The battery and action camera of a small quadcopter, 0.45 kg together, are strapped to this deck and press on it with 18 N in a hard pull-out. It sits on four posts, 5 mm in diameter, with M3 screws at (-33.5, ±21.4) and (54.3, ±21.4) from the craft's centre; the bay under it is 24 mm high and holds a hot unit 15 mm tall, and propellers of 76.2 mm radius sweep past about centres at (±79, ±107.6). Plan for 500 a year, flown outdoors.

I treat the deck as a beam over the 88 mm between posts. Six chevron windows lighten it, and beside them a solid rim 12 mm wide runs down each side. The battery lies over the windows, so the hot unit is vented mainly through the open sides of the bay. Counting the rims alone, at 2 mm thick, the stress is 18 × 88 / 4 / 16 = 25 MPa. Phenolic laminate bears about 120 MPa. At 7 GPa the middle sags about 2.3 mm, well within the 9 mm above the unit.

The plate is 42 mm wide, and only the ears at the posts, 4.7 mm in radius, go further out. That keeps 8.8 mm to the rear propellers. Fillets of 12 mm blend the ears into the edges, so that a strap or a knock finds no sharp corner.

Routing from sheet suits a flat piece with four 3.2 mm holes. The rear edge runs in to a shallow V.

The model, in CadQuery:

```python
"""Top deck."""

import cadquery as cq

M3_CLEAR = 3.2
WINDOW_R = 1.2
PLATE_T = 2
POST_XS = (-33.5, 54.3)
POST_Y = 21.4
TOP_ROW, TOP_CHEVRON = (-27.5, 13, 6), (8.3, 9, 3.3)
DECK_Y, DECK_FRONT, DECK_REAR, TOP_NOTCH = 21, -33, 58.7, 51
EAR_R, EAR_BLEND = 4.7, 12


def pairs(xs, y):
    """A left and a right place for each x."""
    return [(x, side * y) for x in xs for side in (-1, 1)]


def chevrons(row, shape):
    """A row of windows that point toward -x."""
    (first, pitch, count), (width, half, sweep) = row, shape
    one = (
        cq.Workplane("XY")
        .polyline([(0, 0), (sweep, -half), (sweep + width, -half), (width, 0), (sweep + width, half), (sweep, half)])
        .close()
        .extrude(PLATE_T)
        .edges("|Z")
        .fillet(WINDOW_R)
    )
    return [one.translate((first + n * pitch, 0, 0)) for n in range(count)]


POSTS = pairs(POST_XS, POST_Y)


def deck_plate(front, rear):
    """A deck with an ear blended in at each post; rear is the x of its rear edge's middle."""
    ears = cq.Workplane("XY").pushPoints(POSTS).circle(EAR_R).extrude(PLATE_T)
    return (
        cq.Workplane("XY")
        .polyline([(front, -DECK_Y), (DECK_REAR, -DECK_Y), (rear, 0), (DECK_REAR, DECK_Y), (front, DECK_Y)])
        .close()
        .extrude(PLATE_T)
        .union(ears)
        .edges("|Z")
        .filter(lambda e: 1 < abs(e.Center().y) < DECK_Y + 0.1)
        .fillet(EAR_BLEND)
    )


deck = (
    deck_plate(DECK_FRONT, TOP_NOTCH)
    .edges("|Z")
    .edges(cq.selectors.NearestToPointSelector((TOP_NOTCH, 0, PLATE_T / 2)))
    .fillet(2 * WINDOW_R)
)
for window in chevrons(TOP_ROW, TOP_CHEVRON):
    deck = deck.cut(window)

result = deck.faces(">Z").workplane(origin=(0, 0, 0)).pushPoints(POSTS).hole(M3_CLEAR)
```
